A drone's battery of 550 g hangs under flat trays 2 mm thick, its top 1 mm below them, and is 45 mm wide and 39 mm high. At each end something must keep it from sliding fore and aft when a belly landing stops the aircraft at 4 g, acting through an 8 mm foam pad whose middle lies 9 mm below the tray. It is fixed from above through the tray, has to come off with hand tools, and 200 are needed a year.

The battery pushes with 0.55 × 39.2 = 21.6 N, 9 mm below the tray, which makes 194 N mm at the root. A block 22 mm wide and 7 thick sees about 1 MPa there, so sintered PA12 is plenty, and 200 a year don't justify a mould.

The screws set the thickness. The block tips about its rear edge, 3.5 mm from the screw line, so the two screws share 194 / 3.5 = 55 N. They are 2.2 × 6.5 mm tapping screws, which reach 4.5 mm into the block and cut their own thread in 1.7 mm holes, with over 2.6 mm of nylon in front and behind at that depth. Further down the holes run out through the sloping back.

Below half its 16 mm depth the bending has mostly gone, so the back slopes in to a 2 mm tip. The face toward the pad stays flat. The shape is symmetrical about its middle, and the same piece turned round serves the other end.

The part in CadQuery (millimetres):

```python
"""Battery stop. Its face is x = 0."""

import cadquery as cq

PLATE = 2
TAP_PILOT = 1.7
STOP = (7, 22, 16)
STOP_SCREW_Y = 6.5
SIDES = (1, -1)  # right, left


def both_sides(points):
    return [(x, side * y) for x, y in points for side in SIDES]


thick, wide, deep = STOP
stop = (
    cq.Workplane("XZ")
    .polyline([(0, 0), (-thick, 0), (-thick, -deep / 2), (-PLATE, -deep), (0, -deep)])
    .close()
    .extrude(wide / 2, both=True)
    .copyWorkplane(cq.Workplane("XY"))
    .pushPoints(both_sides([(-thick / 2, STOP_SCREW_Y)]))
    .hole(TAP_PILOT)
)

result = stop
```
